Two small motors stand in open cups in the wing of a toy quadcopter, and this part closes the cups from above so that neither motor can leave in flight (0.22 N of lift each) or in a fall from 850 mm (3.4 g each). Taking z from the floor and x aft from the middle of the pair, the cans are 7 mm across and 20 mm long at x = ±9.5: the front one ends at z = 32 with its shaft up and a propeller sweeping from z = 35, on a hub 3.6 mm across that reaches down to z = 32.9, the rear one ends at z = 30.9 with its leads on top, which must get down into a trough between the cups. The cups are 10.4 mm across and end at z = 22.8; from each, two strut roots 1.7 mm wide, narrowing to 1.6 mm at their undersides at z = 17, run out at 48 degrees (front) or 46 degrees (rear) either side of the fore-and-aft line. The motors get hot, and 200,000 covers are needed a year.

The strut roots are the only things to hold on to, so the cover snaps over them. PP suits the snap and the weight.

Four claws straddle the roots at 5.3 to 6.6 mm from the motors' axes. Each has two prongs, whose barbs reach about 0.35 mm under the root. The barbs pass the root by 0.25 mm, so that all eight click in despite moulding scatter. The cover can lift by that much, so it stops the motors but doesn't clamp them.

Two sleeves with 7.1 mm bores enclose the cans, each with a shoulder 0.15 mm over its can. The front one leaves a 4.8 mm hole for the shaft, wide enough to clear the hub when the cover lifts, and ends at z = 32.9, 2 mm under the blades. The rear one has a roof, notched by its slots, and a hollow web between the sleeves leads its wires down.

Three slots in each sleeve let heat out. They widen upward from 1.8 mm, so the halves of the mould shut in them on a 3.2 degree slope and no slides are needed.

The part in CadQuery (millimetres):

```python
"""Motor cover."""

import math
import cadquery as cq

ROTOR_X = 9.5
MOTOR_L = 20
FRONT_FACE_Z, REAR_FACE_Z = 32, 10.9  # the cans' shaft ends
WALL = 0.8
SHUT_DRAFT = 3.2
SLEEVE_D, SLEEVE_LOW_D, POD_SEAM_Z, SLEEVE_LIP_D = 9.3, 10.4, 22.8, 4.8
SLEEVE_BORE = 7.1
MOTOR_PLAY = 0.15
FRONT_SLEEVE_Z, REAR_SLEEVE_Z = (14.6, 32.9), (10.1, 32.6)
WINDOW_W, WINDOW_Z = 1.8, 24.6  # at the slots' round ends; they widen upward, so that the mould's halves shut on a slope
WEB_W = 3.6
STRUT_TURNS = (48, 46)
ROOT_W = 1.7
ROOT_Z = 17
CLAW_R, CLAW_T, CLAW_TOP_Z, CLAW_PLAY, CLAW_BARB = (5.3, 6.6), 1.1, (25, 24.4), 0.05, 0.45  # the motor cover's claws straddle the struts' roots
CLAW_ROOM, CLAW_LAND, CLAW_TIP_Z, CLAW_DRAFT = 0.25, 0.35, 15.5, 0.55  # the barbs pass the roots with room to spare, so that all click in
CATCH_Z = ROOT_Z - CLAW_ROOM


def tan(degrees):
    return math.tan(math.radians(degrees))


def peg(x, y, z0, z1, d, draft):
    """A round boss or core pin, d across at z0, that narrows toward z1."""
    long = abs(z1 - z0)
    return cq.Solid.makeCone(d / 2, d / 2 - long * tan(draft), long, cq.Vector(x, y, z0), cq.Vector(0, 0, z1 - z0))


def frustum(start, end, z0, z1):
    """A block from the rectangle start (x0, x1, y0, y1) at z0 to the rectangle end at z1."""
    (a, za), (b, zb) = sorted([(start, z0), (end, z1)], key=lambda level: level[1])
    at = cq.Plane(origin=(a[0], a[3], za), xDir=(1, 0, 0), normal=(0, -1, 0))
    return cq.Workplane(at).wedge(
        a[1] - a[0], zb - za, a[3] - a[2],
        b[0] - a[0], a[3] - b[3], b[1] - a[0], a[3] - b[2],
        centered=False,
    )


def rib(x0, x1, y0, y1, z0, z1, draft=0.6):
    """A rib, block or blade of steel that has the given size at z0 and narrows toward z1."""
    less = abs(z1 - z0) * tan(draft)
    return frustum((x0, x1, y0, y1), (x0 + less, x1 - less, y0 + less, y1 - less), z0, z1)


def at_struts():
    """The place of each strut of a pod, x pointing outward from its motor, with the pod's end: 0 front, 1 rear."""
    return [
        (cq.Location((way * ROTOR_X, 0, 0), (0, 0, 1), 90 - way * 90 + side * turn), way > 0)
        for way, turn in zip((-1, 1), STRUT_TURNS)
        for side in (1, -1)
    ]


def about_motor(way, profile):
    """A body turned about the motor's axis, at the pod's front (way -1) or rear."""
    return (
        cq.Workplane("XZ", origin=(way * ROTOR_X, 0, 0))
        .polyline(profile)
        .close()
        .revolve(360, (0, 0), (0, 1))
    )


def windows(way):
    """The three slots in the top of the cover's front (way -1) or rear sleeve; their backs lean into the bore and notch its end."""
    r, high = WINDOW_W / 2, 9
    y = r * math.cos(math.radians(SHUT_DRAFT))
    z = WINDOW_Z + r - r * math.sin(math.radians(SHUT_DRAFT))
    top = y + high * tan(SHUT_DRAFT)
    slot = (
        cq.Workplane("YZ", origin=(SLEEVE_LIP_D / 2, 0, 0))
        .moveTo(-y, z)
        .threePointArc((0, WINDOW_Z), (y, z))
        .lineTo(top, z + high)
        .lineTo(-top, z + high)
        .close()
        .extrude(SLEEVE_LIP_D)
        .cut(peg(0, 0, WINDOW_Z - 1, z + high + 1, SLEEVE_BORE + 0.1, SHUT_DRAFT))
    )
    return [
        slot.val().moved(cq.Location((way * ROTOR_X, 0, 0), (0, 0, 1), turn))
        for turn in (90 - way * 90, 90, 270)
    ]


def claw(top):
    """A shoulder on the sleeve and a block under it, which its gap parts into two prongs; each has a barb, with a lead-in, under the strut's root.
    The barbs' backs are square, and each bears about 7 N. The block is widest at their level, and its face toward the cup leans away."""
    (r0, r1), gap = CLAW_R, ROOT_W / 2 + CLAW_PLAY
    wide = gap + CLAW_T

    def plan(z):
        more = (POD_SEAM_Z - CATCH_Z - abs(z - CATCH_Z)) * tan(CLAW_DRAFT)
        return r0 + (POD_SEAM_Z - z) * tan(SHUT_DRAFT), r1 + more, -wide - more, wide + more

    half = [(gap, CLAW_TIP_Z), (gap - CLAW_BARB, CATCH_Z - CLAW_LAND), (gap - CLAW_BARB, CATCH_Z)]
    lead_in = (
        cq.Workplane("YZ")
        .polyline(half + [(-y, z) for y, z in half[::-1]])
        .close()
        .extrude(r1 + 1)
    )
    middle = (3, r1 - 0.03, 0.03 - wide, wide - 0.03)
    return (
        frustum((3, r1, -wide, wide), middle, POD_SEAM_Z, top - 1.2)
        .union(frustum(middle, (3, SLEEVE_D / 2, 0.3 - wide, wide - 0.3), top - 1.2, top))
        .union(frustum(plan(CATCH_Z), plan(POD_SEAM_Z), CATCH_Z, POD_SEAM_Z))
        .union(frustum(plan(CATCH_Z), plan(CLAW_TIP_Z), CATCH_Z, CLAW_TIP_Z))
        .cut(lead_in)
    )


def claw_gaps():
    """The steel that comes down between each claw's prongs and forms the tops of their barbs."""
    (r0, r1), gap = CLAW_R, ROOT_W / 2 + CLAW_PLAY
    steel = frustum((r0 - 0.05, r1 + 0.5, -gap, gap), (r0 - 0.38, r1 + 1, -gap - 0.08, gap + 0.08), CATCH_Z, CLAW_TOP_Z[0] + 0.2)
    return [steel.val().moved(at) for at, rear in at_struts()]


def cover_rooms():
    """The bores of the motor cover, with a shoulder over each can, and the way down for the rear motor's leads."""
    rooms, r, lip, mouth, roof = [], SLEEVE_BORE / 2, SLEEVE_LIP_D / 2, POD_SEAM_Z, REAR_SLEEVE_Z[1] - WALL
    for way, seat, top in ((-1, FRONT_FACE_Z + MOTOR_PLAY, FRONT_SLEEVE_Z[1]), (1, REAR_FACE_Z + MOTOR_L + MOTOR_PLAY, roof)):
        wide = r + (seat - mouth) * tan(0.6)
        rooms.append(about_motor(way, [
            (0, mouth), (wide + 0.3, mouth), (wide, mouth + 0.4), (r, seat), (lip, seat), (lip, top), (0, top),
        ]))
    half = WEB_W / 2 - WALL + 0.08
    return rooms + [rib(-ROTOR_X + SLEEVE_LOW_D / 2 - 0.4, ROTOR_X, -half, half, mouth, roof, 0.55)]


def make_motor_cover():
    """The upper part of a pod; it clips over the struts' roots and shuts both motors in. Its origin lies on the floor under the pod's middle."""
    r, low, half = SLEEVE_D / 2, SLEEVE_LOW_D / 2 - 0.02, WEB_W / 2 + 0.1
    cover = rib(-ROTOR_X, ROTOR_X, -half, half, POD_SEAM_Z, REAR_SLEEVE_Z[1], 0.6)
    for way, top in ((-1, FRONT_SLEEVE_Z[1]), (1, REAR_SLEEVE_Z[1])):
        cover = cover.union(about_motor(way, [
            (0, POD_SEAM_Z), (low, POD_SEAM_Z), (low - 0.02, POD_SEAM_Z + 0.7), (r + 0.15, POD_SEAM_Z + 1.2),
            (r, top - 0.3), (r - 0.3, top), (0, top),
        ]))
    for at, rear in at_struts():
        cover = cover.union(cq.Workplane(obj=claw(CLAW_TOP_Z[rear]).val().moved(at)))
    for room in [*cover_rooms(), *claw_gaps(), *windows(-1), *windows(1)]:
        cover = cover.cut(room)
    return cover


result = make_motor_cover()
```
